The left light sensor of a classroom robot needs an upright holder that clips into a 3.2 mm deck and comes out by hand, since it leans over a deck screw. The datum is the sensor board's middle. The board measures 20 mm across and 25.4 mm over its tabs, is fixed by two M2 screws 10 mm above and below the datum, and has a 5.2 mm photocell 5.8 mm outward and 4.8 mm up that looks forward through the holder. The deck's socket, 9.6 × 3.3 mm, is centred 8.25 mm outward, with a 2.8 mm ledge, round at its corners, at its inner end 17.6 mm down. It follows the holder's slant, 9° forward and 14° outward in its own plane. Children's fingers will push the holder inward, and it should stay put. Fifty a year, indoors.

A flat plate can do all of this, so I laser it from 3.2 mm clear acrylic and drill the two screw holes in a jig. The sheet's thickness makes the fit in the socket, so each sheet is gauged first.

The 26 mm square covers the board and its tabs. A 7 mm window leaves at least 0.9 mm round the photocell. Below, a 9.5 mm neck fills the socket and a 2 mm heel stands on the ledge.

Under the neck hangs a U-shaped spring. Its free leg, 1.4 mm wide, carries a 0.6 mm barb that clicks under the deck. Bending round the whole U keeps the strain low, by estimate about 1 %, still to be tested. An inward push tips the plate about its heel and hangs on the barb, so the fixed leg widens from 2.6 to 3.6 mm toward the neck. Pinching the two legs together frees the ear.

The part in build123d (millimetres):

```python
"""Left ear, drawn flat: x outward, y up the ear, z forward from its back. The origin is on the back, straight in front of the sensor board's middle; EAR_AT is its place on the robot."""

from math import cos, radians, sin, tan
from build123d import *

LEFT, RIGHT = 1, -1
SIDES = (LEFT, RIGHT)
M2_HOLE = 2.2
LEAD_IN = 0.3
CHASSIS_TOP = 49
SMALL_R = 0.8
POST_L = 25.4
HEX_LONG = 12.7
HEX_SHORT = 6.35
LOWER_T = 4.8
UPPER_T = 3.2
LOWER_Z = CHASSIS_TOP + POST_L
LOWER_TOP = LOWER_Z + LOWER_T
UPPER_Z = LOWER_TOP + 2 * HEX_LONG + HEX_SHORT
UPPER_TOP = UPPER_Z + UPPER_T
EAR_AT = (35.8, 23, 131.2)
EAR_NOD = 9
EAR_TILT = 14
EAR_SIZE, EAR_T, TONGUE_W, TONGUE_L, EAR_WINDOW = 26, UPPER_T, 6, 13, 7
NECK_W = 9.5
HEEL_W = 2
LEDGE_DEPTH = 0.2
SPRING_W, FIXED_LEG_W, SPRING_GAP, BARB, BARB_L, BARB_SLOPE, BARB_PRELOAD = 1.4, 2.6, 1, 0.6, 2.5, 30, 0.2
EAR_SPIN = {LEFT: 0, RIGHT: 90}
SENSOR_SIZE = 20
PHOTOCELL_AT = (5.8, 4.8)


def ear_level(u, w, z):
    """How far up an ear plate the height z above the robot's floor lies, u outward and w forward of the origin."""
    nod, tilt = radians(EAR_NOD), radians(EAR_TILT)
    return ((z - EAR_AT[2] + w * sin(nod)) / cos(nod) + u * sin(tilt)) / cos(tilt)


def ear_spun(side, points):
    return [tuple((Rot(0, 0, EAR_SPIN[side]) * Pos(*p)).position)[:2] for p in points]


SENSOR_SCREWS = [(0, s * SENSOR_SIZE / 2) for s in SIDES]
EAR_EDGE = EAR_SIZE / 2
EAR_LEDGE = ear_level(EAR_EDGE - NECK_W - HEEL_W, 0, UPPER_TOP) - LEDGE_DEPTH


def ear_sketch(side):
    tongue, neck, heel, tip = EAR_EDGE - TONGUE_W, EAR_EDGE - NECK_W, EAR_EDGE - NECK_W - HEEL_W, -EAR_EDGE - TONGUE_L
    leg, slope = EAR_EDGE - SPRING_W, tan(radians(BARB_SLOPE))
    neck_end, catch = ear_level(neck, 0, UPPER_Z), ear_level(EAR_EDGE, 0, UPPER_Z) + BARB_PRELOAD
    leg_top, barb_top = catch + LEAD_IN * slope, catch - BARB * slope
    outline = [(EAR_EDGE, EAR_EDGE), (-EAR_EDGE, EAR_EDGE), (-EAR_EDGE, -EAR_EDGE),
               (heel, -EAR_EDGE), (heel, EAR_LEDGE), (neck, EAR_LEDGE), (neck, neck_end), (tongue, neck_end), (tongue, tip), (EAR_EDGE, tip),
               (EAR_EDGE, barb_top - BARB_L), (EAR_EDGE + BARB, barb_top), (EAR_EDGE - LEAD_IN, leg_top), (leg, leg_top),
               (leg, tip + SPRING_W), (tongue + FIXED_LEG_W, tip + SPRING_W), (leg - SPRING_GAP, barb_top - SPRING_GAP),
               (leg - SPRING_GAP, leg_top + SPRING_GAP), (EAR_EDGE, leg_top + SPRING_GAP)]
    with BuildSketch() as ear:
        Polygon(*[(side * u, v) for u, v in outline[::side]], align=None)
        fillet([v for v in ear.vertices() if abs(abs(v.X) - abs(v.Y)) < 0.01 or v.Y < tip + SPRING_W + 0.1], SMALL_R)
        with Locations(ear_spun(side, [PHOTOCELL_AT])):
            RectangleRounded(EAR_WINDOW, EAR_WINDOW, SMALL_R, mode=Mode.SUBTRACT)
    return ear.sketch


EAR_HOLES = {side: {M2_HOLE: ear_spun(side, SENSOR_SCREWS)} for side in SIDES}
outline = ear_sketch(LEFT)
thickness = EAR_T
holes = EAR_HOLES[LEFT]

with BuildPart() as plate:
    extrude(outline, thickness, dir=(0, 0, 1))
    with BuildSketch():
        for diameter, points in holes.items():
            with Locations(points):
                Circle(diameter / 2)
    extrude(amount=thickness, mode=Mode.SUBTRACT)

result = plate.part
```
